- The castor chassis of a treatment table has a cross tube (the carrier) at each end and a lengthwise tube (the spine) below them. This part joins one carrier to the spine and keeps it from rolling over.
- Datum: the spine's axis, directly below the carrier's middle.
- Carrier: 25 mm wide and 15 mm high, 2 mm wall, underside 45.5 mm above the datum. Nothing may rise above its top face, since the end frame is there.
- Spine: 25 mm high and 15 mm wide, 2 mm wall. It ends 4 mm inboard of the carrier's middle and has an 8.4 mm cross hole 16 mm inboard. This joint must come apart.
- Moment: 230 Nm in the upright plane, if a patient sits on the table's end with the castors down.
- 600 a year.

The moment has to pass from one thin tube into another, so the plate grips each over some length.

In the spine it is a tongue 20.4 mm high and 66 mm long. The long reach spreads the prying force on the 2 mm walls. An M8 bolt holds it. At the carrier the plate is welded across the underside and 12 mm up the outer side, so two walls share the load and it stays below the carrier's top.

10 mm plate fits the spine's 11 mm bore. The tongue sees 230 Nm / 694 mm3 = 331 MPa and the 21 mm neck about 300, so the steel is S355. The inside corner has a 5 mm radius. It will still peak above yield in this worst case, and I accept a very small set there.

The outline is laser-cut. The 8.4 mm hole is smaller than the plate is thick, so it is drilled.

The model, in OpenSCAD:

```openscad
// Drop plate. It keeps the carrier from turning: welded across its underside and up its outer side, with a tongue in the spine.

$fn = 96;

RAIL_TUBE = [30, 60, 2, 4];
CASTOR_TUBE = [15, 25, 2, 2.5];
CARRIER_TUBE = [25, 15, 2, 2.5];
M8 = 8.4;
RAIL_Z = 127;
RAIL_UNDER = RAIL_Z - RAIL_TUBE[1] / 2;
CARRIER_UNDER = RAIL_UNDER - CARRIER_TUBE[1];
SPINE_Z = 36.5;
SPINE_BOLT = 16;
DROP_T = 10;
// a drop plate's reach outward, up the carrier's side and into the spine
DROP_HEEL = 22;
DROP_CHEEK = 12;
DROP_TONGUE = 70;

w = CARRIER_TUBE[0];
r = CARRIER_TUBE[3];
top = CARRIER_UNDER - SPINE_Z;
tongue = CASTOR_TUBE[1] / 2 - CASTOR_TUBE[2] - 0.3;

// each corner is [x, z, radius]
cheek = [
    [DROP_HEEL, top + DROP_CHEEK, 4],
    [w / 2, top + DROP_CHEEK, 0],
    [w / 2, top, r]
];
corners = [
    [-DROP_TONGUE, -tongue, 2],
    [DROP_HEEL, -tongue, 10],
    each cheek,
    [-11, top, 0],
    [3, tongue, 5],
    [-DROP_TONGUE, tongue, 2]
];

function unit(v) = v / norm(v);

// Points of the arc that rounds corner p, between its neighbours a and b
function fillet(a, p, b, radius) =
    let (
        u = unit(a - p),
        v = unit(b - p),
        half = acos(u * v) / 2,
        centre = p + unit(u + v) * radius / sin(half),
        from = p + u * radius / tan(half) - centre,
        start = atan2(from[1], from[0]),
        sweep = sign(cross(p - a, b - p)) * (180 - 2 * half),
        steps = ceil($fn * abs(sweep) / 360)
    )
    [for (i = [0 : steps])
        let (angle = start + sweep * i / steps)
        centre + radius * [cos(angle), sin(angle)]];

module rounded_polygon(corners) {
    n = len(corners);
    xy = [for (c = corners) [c[0], c[1]]];
    polygon([
        for (i = [0 : n - 1])
            each corners[i][2] > 0
                ? fillet(xy[(i + n - 1) % n], xy[i], xy[(i + 1) % n], corners[i][2])
                : [xy[i]]
    ]);
}

rotate([90, 0, 0])
    linear_extrude(height = DROP_T, center = true)
        difference() {
            rounded_polygon(corners);
            translate([-SPINE_BOLT, 0])
                circle(d = M8);
        }
```
